A dive housing's rear door is sealed by this loop, which stays in the door when it hangs open and is shut by hand many times. Heights are in mm from the floor of the door's groove.

- The groove is 2.8 wide and 2.7 deep. Its centreline is a rectangle of 67 × 49 with corners of radius 5.5.
- With the door shut, the case's flat sealing shoulder is at 4.5.
- Between groove and shoulder, the door's lip backs the loop inside and the case's wall outside.
- Door and latch give by up to 0.5 midway along the short sides. At least 10% squeeze must remain there in a new seal.
- The loop may push back with no more than about 120 N in all, or the latch gets too stiff.
- It seals against salt water at 0.3 MPa, with sand about.
- 200,000 loops a year.

A low closing force and a long loop, about 223 mm, ask for a soft rubber. I take silicone of 30 Shore A and compression mould it in one piece, so there is no joint to leak.

It is 5.9 mm high in a room of 4.5, a squeeze of 1.4 mm or 24%. Where the door gives by 0.5, 0.9 mm or 15% remains. I estimate the push at 120 N, to be measured.

The section is 1.9 mm wide and narrows to 1.2 at both ends. That leaves space beside it to bulge, because rubber that fills its groove turns nearly rigid.

Something still has to hold it in the open door. A bead on each flank makes it 3.3 wide, so it is squeezed 0.25 mm a side in the groove. In the open door the beads sit 1.3 mm above the floor. The mould parts along them, which keeps flash off the two sealing ends.

CAD program (FreeCAD, mm):

```python
"""Door gasket. At its free size. The shut door squeezes it by 24%, or by 15 to 19% once door, hinge and latch have given.

Heights run along +x from the groove's floor at x = -15; the free loop is drawn 0.5 into that floor and 0.9 into the shoulder.
"""

import math

import FreeCAD as App
import Part
from FreeCAD import Vector

ROOM_W, ROOM_H, ROOM_R = 65, 47, 4.5  # width
SHOULDER_X = -10.5
LIP_OUT = -0.4
GROOVE_OUT = 2.4
GROOVE_X = -15
GASKET_W, GASKET_TIP = 1.9, 1.2  # 30 Shore A
FOOT_SQUEEZE, TIP_SQUEEZE = 0.5, 0.9  # against the groove's floor and the body's shoulder: 5.9 high in a room of 4.5
BEAD_X, BEAD_ROOT, BEAD_LAND, BEAD_GRIP = -14.2, 1.2, 0.4, 0.25  # a bead on each flank of the gasket is squeezed in the groove and holds it there


def outline(offset):
    """The room's outline, grown by offset."""
    w, h, r = ROOM_W / 2 + offset, ROOM_H / 2 + offset, ROOM_R + offset
    k = r * (1 - math.sqrt(0.5))

    def line(*ends):
        return Part.LineSegment(*[Vector(0, y, z) for y, z in ends]).toShape()

    def arc(*ends):
        return Part.Arc(*[Vector(0, y, z) for y, z in ends]).toShape()

    return Part.Wire([
        line((w, 0), (w, h - r)),
        arc((w, h - r), (w - k, h - k), (w - r, h)),
        line((w - r, h), (r - w, h)),
        arc((r - w, h), (k - w, h - k), (-w, h - r)),
        line((-w, h - r), (-w, r - h)),
        arc((-w, r - h), (k - w, k - h), (r - w, -h)),
        line((r - w, -h), (w - r, -h)),
        arc((w - r, -h), (w - k, k - h), (w, r - h)),
        line((w, r - h), (w, 0)),
    ])


def round_corner(before, corner, after, radius):
    """Start, middle and end of the arc that rounds a corner."""
    u = (before - corner).normalize()
    v = (after - corner).normalize()
    half = u.getAngle(v) / 2
    reach = radius / math.tan(half)
    inward = (u + v).normalize()
    return corner + u * reach, corner + inward * (radius / math.sin(half) - radius), corner + v * reach


middle, crest = (LIP_OUT + GROOVE_OUT) / 2, (GROOVE_OUT - LIP_OUT) / 2 + BEAD_GRIP
flank = [(GROOVE_X - FOOT_SQUEEZE, GASKET_TIP / 2), (BEAD_X - BEAD_ROOT / 2, GASKET_W / 2), (BEAD_X - BEAD_LAND / 2, crest),
         (BEAD_X + BEAD_LAND / 2, crest), (BEAD_X + BEAD_ROOT / 2, GASKET_W / 2), (SHOULDER_X + TIP_SQUEEZE, GASKET_TIP / 2)]
points = [(x, -y) for x, y in flank] + flank[::-1]
points = [Vector(x, ROOM_W / 2 + middle + y, 0) for x, y in points]

tips = (0, len(flank) - 1, len(flank), len(points) - 1)
corners = []
for i, point in enumerate(points):
    if i in tips:
        corners.append(round_corner(points[i - 1], point, points[(i + 1) % len(points)], 0.5))
    else:
        corners.append((point,))

edges = []
for corner, following in zip(corners, corners[1:] + corners[:1]):
    if len(corner) == 3:
        edges.append(Part.Arc(*corner).toShape())
    edges.append(Part.LineSegment(corner[-1], following[0]).toShape())
section = Part.Wire(edges)

gasket = outline(middle).makePipeShell([section], True, False, 1).removeSplitter()

result = gasket
Part.show(result)
```
